- Carries two long video antennas at the tail of a small drone, and should spare them and their connectors in a crash.
- Datum: centreline, deck top; x right, y forward, z up, mm.
- It fills the height between a tail bracket at z 9.5 and the top plate at z 22, and is located by two round posts, 5 in diameter, at (±16, -104).
- Antenna seats centre on (±5.6, -118.8, 18). Each antenna points aft, rises 34° and spreads 18.3° outward.
- The connectors are 1/4-36 bulkhead jacks, put in from inside. Each has a hexagon 8 across flats and 2 thick, and a nut outside. The jack mustn't turn when the nut or antenna is tightened.
- Their cables arrive from the front.
- Load: about 1 N, some 100 out along each antenna.
- Room: behind y -99.5; below z 13 a tilting tray starts at y -124.5.
- 1,500 a year, outdoors.

A rigid block would pass a blow on a long antenna straight into its connector. This one is injection-moulded in TPU, which gives and springs back. Droop and sway under the 0.1 N m from each antenna are to be tested.

The block is 12.5 mm high, so the bracket and top plate trap it, and its two 5 mm bores slide over the posts. It needs no screws of its own.

Two sloping faces are cut square to the antennas, so nut and jack seat flat. The wall behind each face is 2 mm thick, with a 6.5 mm hole. Inside, pockets 8.1 mm wide hold four flats of each jack's hexagon and stop it turning.

The block is hollow under a 1.2 mm roof, and open at the front for the cables and below for the mould's core. The core's sides lean 4° and the outside 0.6° for release. A 3 mm hole crosses both side walls. This hole lies across the mould's upright pull, so a side core in each wall must form it and draw out before the part can release. The jack holes need none: their walls lean 34° from upright, so core and cavity meet inside the holes, and the TPU springs over the 0.4 mm that catches at each flank.

CAD program (FreeCAD, mm):

```python
"""Antenna block."""

import math
import FreeCAD as App
import Part
from FreeCAD import Vector

BAY_H = 22
SHUT_OFF = 4
STANDOFF_D = 5
CLEVIS_FAR = (16, 104)
TAIL_SEAM = 9.5
TAIL_POST = [(11.7, -107), (11.7, -100), (20.3, -100), (20.3, -106.7)]
BLOCK_PLAN = [(9, -109), *TAIL_POST, (16.5, -110.7), (13.2, -112), (12.3, -123.5)]
BLOCK_ROOM, BLOCK_WALL, BLOCK_ROOF, BLOCK_HOLE = [(10.6, -95), (10.6, -122)], 2, 1.2, (-115.5, 13, 3)
ANTENNA_AT, ANTENNA_RISE, ANTENNA_SPREAD = (5.6, -118.8, 18), 34, 18.3
SMA_HOLE = 6.5
SMA_AF = 8
JACK_POCKET, JACK_HEX_H = SMA_AF + 0.1, 2  # holds four flats of the jack's hexagon, and is open below for the mould's core


def both_sides(half):
    """A closed outline from its right half."""
    return [*half, *[(-x, y) for x, y in reversed(half)]]


def pair(x, y):
    return [(x, y), (-x, y)]


def outline(points, z):
    """A closed wire through the points at height z."""
    corners = [Vector(x, y, z) for x, y in points]
    return Part.makePolygon([*corners, corners[0]])


def inset(points, distance):
    """The corners of a clockwise outline with its sides moved inwards."""
    corners = [Vector(x, y, 0) for x, y in points]
    moved = []
    for i, corner in enumerate(corners):
        before = (corner - corners[i - 1]).normalize().cross(Vector(0, 0, 1))
        after = (corners[(i + 1) % len(corners)] - corner).normalize().cross(Vector(0, 0, 1))
        p = corner + (before + after) * (distance / (1 + before.dot(after)))
        moved.append((p.x, p.y))
    return moved


TAIL_POSTS = pair(CLEVIS_FAR[0], -CLEVIS_FAR[1])


def antenna_plane(side):
    """The seat of an antenna on the block: z along the antenna, x level."""
    rise, spread = math.radians(ANTENNA_RISE), math.radians(ANTENNA_SPREAD)
    along = Vector(side * math.sin(spread) * math.cos(rise), -math.cos(spread) * math.cos(rise), math.sin(rise))
    level = Vector(math.cos(spread), side * math.sin(spread), 0)
    rotation = App.Rotation(level, along.cross(level), along, "ZXY")
    return App.Placement(Vector(side * ANTENNA_AT[0], *ANTENNA_AT[1:]), rotation)


def beyond(side, offset=0):
    """The space outside an antenna's seat."""
    space = Part.makeBox(100, 100, 100, Vector(-50, -50, offset))
    return space.transformed(antenna_plane(side).toMatrix())


def block_room():
    (half_width, back), (_, front) = BLOCK_ROOM
    top = BAY_H - BLOCK_ROOF
    draft = (top - TAIL_SEAM) * math.tan(math.radians(SHUT_OFF))
    # the wedge narrows along y, so it is drawn lying down and turned upright
    room = Part.makeWedge(
        -half_width, TAIL_SEAM, -back, -back + draft, -half_width + draft,
        half_width, top, -front, -front - draft, half_width - draft,
    ).rotated(Vector(0, 0, 0), Vector(1, 0, 0), 90)
    for side in (1, -1):
        room = room.cut(beyond(side, -BLOCK_WALL))

    flat, corner = JACK_POCKET / 2, JACK_POCKET / math.sqrt(3)
    bottom = -BLOCK_WALL - JACK_HEX_H
    pocket = Part.makeBox(2 * JACK_POCKET, 2.5 * corner, JACK_HEX_H, Vector(-JACK_POCKET, -corner / 2, bottom))
    jack = outline([(0, corner), *both_sides([(flat, corner / 2), (flat + 0.15, -corner)])], bottom)
    pocket = pocket.cut(Part.Face(jack).extrude(Vector(0, 0, JACK_HEX_H)))
    pocket = pocket.transformed(antenna_plane(1).toMatrix())
    pocket = pocket.common(Part.makeBox(50, 100, 100, Vector(0, -170, -30)))
    return room.cut(pocket).cut(pocket.mirror(Vector(0, 0, 0), Vector(1, 0, 0)))


height = BAY_H - TAIL_SEAM
draft = height * math.tan(math.radians(0.6))
plan = both_sides(BLOCK_PLAN)
block = Part.makeLoft([outline(plan, TAIL_SEAM), outline(inset(plan, draft), BAY_H)], True, True)
for x, y in TAIL_POSTS:
    block = block.cut(Part.makeCone(STANDOFF_D / 2, STANDOFF_D / 2 + draft, height, Vector(x, y, TAIL_SEAM)))
for side in (1, -1):
    block = block.cut(beyond(side))
block = block.cut(block_room())
for side in (1, -1):
    length = 2 * BLOCK_WALL + 1
    hole = Part.makeCylinder(SMA_HOLE / 2, length, Vector(0, 0, -length / 2))
    block = block.cut(hole.transformed(antenna_plane(side).toMatrix()))
block = block.cut(Part.makeCylinder(BLOCK_HOLE[2] / 2, 30, Vector(-15, *BLOCK_HOLE[:2]), Vector(1, 0, 0)))

result = block.removeSplitter()
Part.show(result)
```
